The battery and action camera of a quadcopter, 0.35 kg together, ride on this plate. They press on it with 30 N in flight and 340 N in a 100 g crash. From the frame's centre, with x to the nose, it is screwed down to eight M3 posts, 6 mm across, at (71, ±12.4), (25.5, ±12.9), (-26, ±12.9) and (-66.5, ±9.8).

Two loose upright plates end below it in tabs 6 x 1.5 mm, which rise 1.9 mm above its underside at x = 31.75 and 64.75, y = ±11.75. They can lean 1 mm when the plate is lowered on. The battery strap wraps round the plate near x = 49.5. A camera lens looks out between the front posts and needs open space above it. Propellers of 127 mm turn at (±69.2, ±85.5). The plate flies outdoors and must be light; 2,000 a year are needed.

The crash load sets the strength and the flight weight sets everything else. I use 2 mm 7075-T6 with windows that leave a truss between the posts. Hollows 1.2 mm deep thin its members to 0.8 mm, while the outer rails and post seats stay solid. I estimate 350 MPa at 340 N, against a yield of about 500, and it has to be tested.

The plate is 144 x 31 mm, which keeps it clear of the propellers. That width leaves only 0.9 mm outside the middle post holes, a weak spot accepted for weight. Side notches 1.1 mm deep keep the strap from sliding, and a round notch in the front edge opens the view above the lens.

The 6.2 x 1.7 mm tab slots have a 0.9 mm chamfer underneath, which gathers leaning tabs as the plate comes down. Chamfers and hollows share the underside, so one routing set-up finishes it before tumbling and anodising.

CAD program (CadQuery, mm):

```python
"""Top plate."""

import math

import cadquery as cq

PLATE_T = 2
CAMERA_T = 1.5
SKIN = 0.8  # left over every hollow; tumbling breaks all edges, which are drawn sharp
POST_PAIRS = [(71, 12.4), (25.5, 12.9), (-26, 12.9), (-66.5, 9.8)]
CAMERA_GAP = 22  # standard mini FPV camera
SCREW_HOLE = 3.2  # M3 clearance
STRAP_NOTCH = [(58.5, 15.4, 1), (57.3, 14.3, 1), (41.8, 14.3, 1), (40.6, 15.4, 1)]
TOP_HALF = [(59.6, 9, 8), (74.2, 9, 3.1), (74.2, 15.4, 3.1), *STRAP_NOTCH, (-26, 15.5, 50), (-70, 12.9, 3.1), (-70, 6.7, 2.8), (-63.5, 5.9, 10), (-55.6, 0, 1.5)]
CROSS_WINDOW_QUARTER = [(9.2, 0, 4), (14.4, 9.8, 0.9), (5.2, 9.8, 1.5), (1.7, 4.6, 2)]
REAR_SIDE_WINDOW = [(-63, 9, 1.5), (-49.6, 0.9, 5), (-30.6, 12.2, 1.4)]
REAR_DIAMOND_HALF = [(-19.6, 0, 4), (-26.6, 8.7, 4.5), (-41.2, 0, 1.5)]
FRONT_SIDE_WINDOW = [(39.7, 7.3, 1.5), (48, 2, 5), (62.5, 10.3, 1.4), (44.5, 10.3, 4)]
FRONT_DIAMOND_HALF = [(41.7, 0, 1.5), (28.6, 7.7, 4), (22.4, 0, 4)]
TRUSS_HOLLOW_HALVES = [
    [(-42.9, 0, 2.3), (-29.3, 8.1, 1.4), (-29.3, 13, 1.4), (-34.4, 13, 1.4), (-34.4, 9, 2), (-49.5, 0, 1.4)],
    [(-10.1, 0, 3.2), (-16.5, 12, 1.4), (-22.8, 12, 1.4), (-25.2, 8.3, 1.4), (-18.5, 0, 4.8)],
    [(10.1, 0, 3.2), (16.5, 12, 1.4), (22, 12, 1.4), (26.8, 6.8, 1.4), (21.3, 0, 4.8)],
    [(43.4, 0, 2.3), (27.6, 9.3, 1.4), (36.5, 9.3, 1), (36.5, 13, 1.4), (40, 13, 1.4), (40, 6.1, 2), (48, 1, 5.8), (57.8, 6.6, 1.4)],
]
TONGUE_HOLLOW = [(1.3, 5.5, 1.4), (5.6, 12, 1.4), (-5.6, 12, 1.4), (-1.3, 5.5, 1.4)]
CAMERA_X = (POST_PAIRS[0][0] + POST_PAIRS[1][0]) / 2
CAMERA_Y = (CAMERA_GAP + CAMERA_T) / 2
CAMERA_L = 39
TAB_L = 6
TAB_PLAY = 0.2  # along and across the slots, which take the sheet as it is sold; a plate stands on its shoulders
SLOT_FUNNEL, SLOT_CORNER_R = 0.9, 0.5  # chamfer under the top plate's slots, which gathers tabs that are 1 mm off
TAB_X = (CAMERA_L - TAB_L) / 2
RELIEF_D, RELIEF_INSET = 0.8, 0.15  # drilled in the corners that a cutter leaves round


def left_and_right(half):
    """The whole outline from its left half."""
    return half + [(x, -y, r) for x, y, r in reversed(half) if y]


def fore_and_aft(quarter):
    """The whole outline from its front left quarter."""
    return left_and_right(quarter + [(-x, y, r) for x, y, r in reversed(quarter) if x])


def pair(corners):
    """A window on the left, and its twin on the right."""
    return [corners, [(x, -y, r) for x, y, r in reversed(corners)]]


def profile(corners):
    """A flat outline with straight sides and rounded corners."""
    points = [cq.Vector(x, y) for x, y, _ in corners]
    outline = cq.Workplane("XY")
    for i, (_, _, r) in enumerate(corners):
        corner = points[i]
        back = (points[i - 1] - corner).normalized()
        ahead = (points[(i + 1) % len(points)] - corner).normalized()
        half_angle = back.getAngle(ahead) / 2
        tangent = r / math.tan(half_angle)
        start = corner + back * tangent
        middle = corner + (back + ahead).normalized() * (r / math.sin(half_angle) - r)
        end = corner + ahead * tangent
        outline = outline.lineTo(start.x, start.y) if i else outline.moveTo(start.x, start.y)
        outline = outline.threePointArc((middle.x, middle.y), (end.x, end.y))
    return outline.close()


POSTS = [(x, side * y) for x, y in POST_PAIRS for side in (1, -1)]
TAB_SLOTS = [(CAMERA_X + end * TAB_X, side * CAMERA_Y) for end in (1, -1) for side in (1, -1)]
SLOT_L, SLOT_W = TAB_L + TAB_PLAY, CAMERA_T + TAB_PLAY
TRUSS_WINDOWS = [*pair(REAR_SIDE_WINDOW), left_and_right(REAR_DIAMOND_HALF), left_and_right(FRONT_DIAMOND_HALF), *pair(FRONT_SIDE_WINDOW)]
TOP_WINDOWS = [*TRUSS_WINDOWS, fore_and_aft(CROSS_WINDOW_QUARTER)]
TRUSS_HOLLOWS = [left_and_right(half) for half in TRUSS_HOLLOW_HALVES]
TOP_HOLLOWS = [*TRUSS_HOLLOWS, *pair(TONGUE_HOLLOW)]


def slot_reliefs():
    return [(x + i * (SLOT_L / 2 - RELIEF_INSET), y + j * (SLOT_W / 2 - RELIEF_INSET)) for x, y in TAB_SLOTS for i in (1, -1) for j in (1, -1)]


def tab_slots():
    """The four slots that hold the camera plates, with their corner reliefs."""
    slots = cq.Workplane("XY").pushPoints(TAB_SLOTS).rect(SLOT_L, SLOT_W).extrude(PLATE_T)
    reliefs = cq.Workplane("XY").pushPoints(slot_reliefs()).circle(RELIEF_D / 2).extrude(PLATE_T)
    return slots.union(reliefs)


plate = profile(left_and_right(TOP_HALF)).extrude(PLATE_T)
for window in TOP_WINDOWS:
    plate = plate.cut(profile(window).extrude(PLATE_T))
for hollow in TOP_HOLLOWS:
    plate = plate.cut(profile(hollow).extrude(PLATE_T - SKIN))

funnel = (
    cq.Sketch()
    .push(TAB_SLOTS)
    .rect(SLOT_L + 2 * SLOT_FUNNEL, SLOT_W + 2 * SLOT_FUNNEL)
    .reset()
    .vertices()
    .fillet(SLOT_CORNER_R + SLOT_FUNNEL)
    .reset()
)
plate = plate.cut(cq.Workplane("XY").placeSketch(funnel).extrude(SLOT_FUNNEL, taper=45))
plate = plate.cut(tab_slots())
plate = plate.cut(cq.Workplane("XY").pushPoints(POSTS).circle(SCREW_HOLE / 2).extrude(PLATE_T))

result = plate
```
